The lower end of a spring strut needs a mount on the side of a steel lift arm.

- Datum: arm's outer face, an 8 mm plate without a hole at this place.
- The strut's eye is 20 across and 19.6 wide, and turns on a shoulder screw 10 × 20 with M8 thread, 13 long below the shoulder.
- The strut's upper mount has its face 23 outside the datum. Both eyes must lie in one plane.
- Strut pull: 600 N, square to the screw, at the eye's middle.
- The strut swings as the arm rises by some 40 degrees.
- Rain, mud and vibration.
- Two arms a machine, 400 mounts a year.

The mount only has to bring a threaded seat 23 mm out from the arm, in line with the upper one. A turned bush does this: 20 mm in diameter, 23 mm long, tapped M8 right through. It is of S355, which welds to the arm with a fillet all round.

The pull acts 10 mm beyond the seat, so 600 N × 33 mm = 20 Nm at the weld. A ring of 20 mm with an 8 mm thread has a section modulus of 765 mm³: 26 MPa. The diameter therefore follows from the eye, not from strength: it gives the eye's side a full face to run against.

The thread runs through, so the tap has free run-out, and the screw cannot bottom: it needs 13 of the 23 mm. Both ends have a 0.5 mm chamfer.

The part in FreeCAD (millimetres):

```python
"""Strut boss."""

import FreeCAD as App
import Part
from FreeCAD import Vector

FRAME_Y = 372
EAR_T = 12
ARM_Y = 353
ARM_T = 8
STRUT_Y = FRAME_Y + EAR_T

STRUT_BOSS = STRUT_Y - ARM_Y - ARM_T
length = STRUT_BOSS
chamfer = 0.5

boss = Part.makeCylinder(20 / 2, length)
boss = boss.cut(Part.makeCylinder(8 / 2, length))  # M8

# a lead-in at both ends, outside and inside
rims = [e for e in boss.Edges if isinstance(e.Curve, Part.Circle)]
boss = boss.makeChamfer(chamfer, rims)

result = boss
Part.show(result)
```
